The fan of a server power supply is as tall as its case, so the lid stops short of it. Something must close the top, or air leaks back round the fan.

- Datum: top of the case z = 0, its face y = 0, its centre x = 0; mm.
- Fan top: z 0, x −4.3 to 35.7, y 0.8 to 28.8.
- Right wall: top edge z 0, from x 37.2 to 38.
- Lid: 0.8 thick, top z 0; its edges are at x −5.3 and y 30.1.
- Bay ceiling: z 0.6; the module slides in rear first, and no edge may catch.
- Fan pressure: up to 700 Pa.
- Exposed metal must be earthed through the lid.
- 100,000 a year.

Only 0.6 mm is free above the fan, and the module has to slide, so the plate is 0.15 mm stainless steel 304. The pressure load is small: 700 Pa on about 42 x 28 mm is 0.8 N, and the plate is stuck down on the fan.

Plastic film would seal as well, but steel also gives a spring. Behind the fan the plate ramps down and runs 7.8 mm under the lid. Its end is formed 0.2 mm too high, so it presses up against the lid's underside. That contact earths it, and the tuck hides the rear edge, which would otherwise meet the bay first.

On the right it reaches x = 38 beside the fan and so covers the gap and the wall's top edge. Further back it narrows by 0.9 mm to pass inside the wall. A square shoulder there would miss the need that no edge may catch: it would face the bay with its corner flush with the wall's outer face, and on a plate stuck down 0.1 mm too far right that corner would stand 0.1 mm proud. So the shoulder is slanted, from x = 37.1 at y = 28.6 to x = 38 at y = 25.6, and even a plate that stands proud slides past. The slant bares only some of the wall's top edge; the gap beside the fan stays covered to within 0.1 mm.

It is blanked, joggled on a multi-slide and painted, with the tucked end masked for the contact.

The part in FreeCAD (millimetres):

```python
"""Fan plate. It lies on the fan; behind that it ramps down under the cover."""

import math
import FreeCAD as App
import Part
from FreeCAD import Vector

W = 76
T = 0.8  # sheet
GAP = 0.1
INSIDE = W / 2 - T
FAN_T = 28
PLATE_X, PLATE_Y, PLATE_T = -5.2, 30, 0.15
PLATE_TUCK, PLATE_PRESS = 8, 0.2  # the plate's bare rear end springs up against the cover's underside
PLATE_SLANT = 3  # length of the slanted shoulder, which slides past the bay's edges


def bent(*points, t, r):
    """Bent sheet along a middle line in the YZ plane, W wide to each side."""
    line = [Vector(0, y, z) for y, z in points]
    ways = [(b - a).normalize() for a, b in zip(line, line[1:])]
    turns = list(zip(ways[:1] + ways, ways + ways[-1:]))
    mitres = [Vector(1, 0, 0).cross(u + v) * (t / 2 / (1 + u.dot(v))) for u, v in turns]
    outline = [p - m for p, m in zip(line, mitres)] + [p + m for p, m in zip(line, mitres)][::-1]
    section = Part.Face(Part.makePolygon(outline + outline[:1]))
    sheet = section.translated(Vector(-W, 0, 0)).extrude(Vector(2 * W, 0, 0))
    for p, m, (u, v) in list(zip(line, mitres, turns))[1:-1]:
        inward = m * math.copysign(1, u.cross(v).x)
        for corner, radius in ((p + inward, r), (p - inward, r + t)):
            nearest = min(sheet.Edges, key=lambda e: (e.CenterOfMass - corner).Length)
            sheet = sheet.makeFillet(radius, [nearest])
    return sheet


top, under, knee = PLATE_T / 2, -T - PLATE_T / 2, T + FAN_T + 3 * GAP
sheet = bent(
    (T, top),
    (knee, top),
    (PLATE_Y, under - 3 * GAP),
    (PLATE_Y + PLATE_TUCK, under + PLATE_PRESS),
    t=PLATE_T,
    r=2 * PLATE_T,
)
corners = [
    Vector(x, y, -2 * T)
    for x, y in [
        (PLATE_X, T),
        (W / 2, T),
        (W / 2, knee - 5 * GAP - PLATE_SLANT),
        (INSIDE - GAP, knee - 5 * GAP),
        (INSIDE - GAP, PLATE_Y + PLATE_TUCK - GAP),
        (PLATE_X, PLATE_Y + PLATE_TUCK - GAP),
    ]
]
plan = Part.Face(Part.makePolygon(corners + corners[:1])).extrude(Vector(0, 0, 4 * T))
upright = [e for e in plan.Edges if e.BoundBox.ZLength > 2 * T]
front_and_rear = [e for e in upright if e.CenterOfMass.y < 2 * T or e.CenterOfMass.y > PLATE_Y]
plan = plan.makeFillet(0.6, front_and_rear)
plate = sheet.common(plan)

result = plate
Part.show(result)
```
